Pupils note where they found something on a slide, so the cross slide of a school microscope carries two millimetre scales, one for each direction, each read against a pointer.
- One part serves both directions.
- Seats: flat, each with two M1.6 threads 51 mm apart. The shorter one, for the longer travel, is 55.6 mm long and ends at a step.
- The pointer runs along one long edge, 4 mm from the line through the threads.
- Travel: 54 mm in one direction, 20 mm in the other.
- Reading to 1 mm by eye is enough.
- Fingers rub it daily, so the marks must not wear off.
- Dry, indoors, no load.
- Two in each microscope: 40,000 a year.

Printed marks would rub away, so I cut them into the metal. The blank is 0.61 mm aluminium 5052 sheet, 55 x 6 mm, with 0.5 mm corners for the fingers' sake. It needs no bending and no coating.

There are 51 marks at 1 mm, each 0.15 mm wide and 0.3 mm deep, which leaves half the sheet beneath them. They start at the pointer's edge. Every tenth is 2.6 mm long, every fifth 2 mm and the rest 1.3 mm, so a pupil can count without figures.

Two 1.8 mm holes, 51 mm apart and 4 mm from the marked edge, clear the M1.6 screws. They sit at the ends of the graduation, which runs to 50 mm. The 20 mm travel is covered fully, while the 54 mm one runs a little past the last marks. I accept that.

CAD program (CadQuery, mm):

```python
"""Scale."""

import cadquery as cq

CLEAR = {1.6: 1.8, 2: 2.4, 2.5: 2.9, 3: 3.4}  # ISO 273 medium
SCALE_L, SCALE_W, SCALE_T, SCALE_R, SCALE_TICKS = 55, 6, 0.61, 0.5, 51  # read against an index, without a vernier
SCALE_HOLES = [(s * (SCALE_L / 2 - 2), 1) for s in (-1, 1)]

TICKS = [(k - SCALE_TICKS // 2, 2.6 if k % 10 == 0 else 2 if k % 5 == 0 else 1.3) for k in range(SCALE_TICKS)]

ticks = cq.Workplane("XY", origin=(0, 0, SCALE_T))
for x, length in TICKS:
    ticks = ticks.moveTo(x, (length - SCALE_W) / 2).rect(0.15, length)
ticks = ticks.extrude(-0.3)

scale = (
    cq.Workplane("XY")
    .box(SCALE_L, SCALE_W, SCALE_T, centered=(True, True, False))
    .edges("|Z")
    .fillet(SCALE_R)
    .faces(">Z")
    .workplane(origin=(0, 0, 0))
    .pushPoints(SCALE_HOLES)
    .hole(CLEAR[1.6])
    .cut(ticks)
)

result = scale
```
